Forty-eight flaps, each weighing about 1.1 g, hang between two discs of a clock's hour drum; this is the outer disc, fitted after the hub is made. Taking the hub's end face as datum, the hub is 11.4 mm across there, with a bore 8.7 mm wide and 3 mm deep and a notch 2 mm wide and deep on one side. The flaps' pivot tabs, 1 × 0.45 mm, lie on a 34 mm circle, equally spaced, with one 2 degrees clockwise of the notch seen from outside; they reach 3.3 mm out, and beyond 8.1 mm from its hinge each flap is wide enough to overlap the disc's edge. A free-turning 3 mm shaft passes through, with a clip at 2.5 mm. Yearly need: 50,000.

The flaps set the diameter. A flap lying square to the radius would touch a disc of more than sqrt(17² + 8.1²) = 18.8 mm radius, so I make it 18.6 mm.

The 48 holes are 1.35 mm across. A tab measures 1.1 mm corner to corner, so it swings with 0.25 mm of play, and about 0.9 mm of plastic remains between holes. The disc is 1.8 mm thick, so the tabs pass right through and it stays 0.7 mm inside the clip.

It is moulded in ABS, which can be solvent-cemented to a hub of the same plastic. An 8.6 mm spigot, 3 mm long, centres it, with 0.1 mm on the diameter for cement. A 1.9 mm key enters the notch and lines up the holes with those of the other disc.

The shaft's bore starts at 3.15 mm and widens outward. The gate's stub lies in a dimple on the outer face.

CAD program (FreeCAD, mm):

```python
"""Hour disc. z runs outward along the shaft from the middle of the clock; the hub's end face is at z = 93.7."""

import FreeCAD as App
import Part
from FreeCAD import Vector
from math import cos, radians, sin, tan

PIVOT_R = 17
PIVOT_HOLE = 1.35
DISC_R = 18.6
DISC_T = 1.8
HOUR_FLAPS = 48
HOUR_X = 23.5
HOUR_LEAD = 5.5
FLAP_W = 72
HUB_D, HUB_BORE, SPIGOT_L, KEY_W, KEY_H, CEMENT_GAP = 12.6, 8.7, 3, 2, 2, 0.1
SHAFT_BORE = 3.15
PIN_DRAFT = 0.6
DIMPLE_D = 2.2
DIMPLE_H = 0.3
DISC_GATE = (0, 8)


def pin(d, root, tip, draft=PIN_DRAFT):
    """A post or core pin along z, d across at its tip and wider at its root."""
    length = abs(tip - root)
    root_r = d / 2 + length * tan(radians(draft))
    return Part.makeCone(d / 2, root_r, length, Vector(0, 0, tip), Vector(0, 0, root - tip))


bore = pin(SHAFT_BORE, HOUR_X + FLAP_W, HOUR_X + FLAP_W - DISC_T - SPIGOT_L)

end = HOUR_X + FLAP_W - DISC_T
disc = Part.makeCylinder(DISC_R, DISC_T, Vector(0, 0, end))
holes = []
for i in range(HOUR_FLAPS):
    a = radians(HOUR_LEAD + i * 360 / HOUR_FLAPS)
    holes.append(
        Part.makeCylinder(PIVOT_HOLE / 2, DISC_T, Vector(PIVOT_R * cos(a), PIVOT_R * sin(a), end))
    )
dimple = Part.makeCylinder(
    DIMPLE_D / 2, 2 * DIMPLE_H, Vector(*DISC_GATE, end + DISC_T - DIMPLE_H)
)
spigot = Part.makeCylinder((HUB_BORE - CEMENT_GAP) / 2, SPIGOT_L, Vector(0, 0, end - SPIGOT_L))
key = Part.makeBox(
    HUB_D / 2 - 0.7,
    KEY_W - CEMENT_GAP,
    KEY_H - 0.2,
    Vector(-(HUB_D / 2 - 0.7), -(KEY_W - CEMENT_GAP) / 2, end - (KEY_H - 0.2)),
)

result = disc.cut(holes + [dimple]).multiFuse([spigot, key]).cut(bore).removeSplitter()
Part.show(result)
```
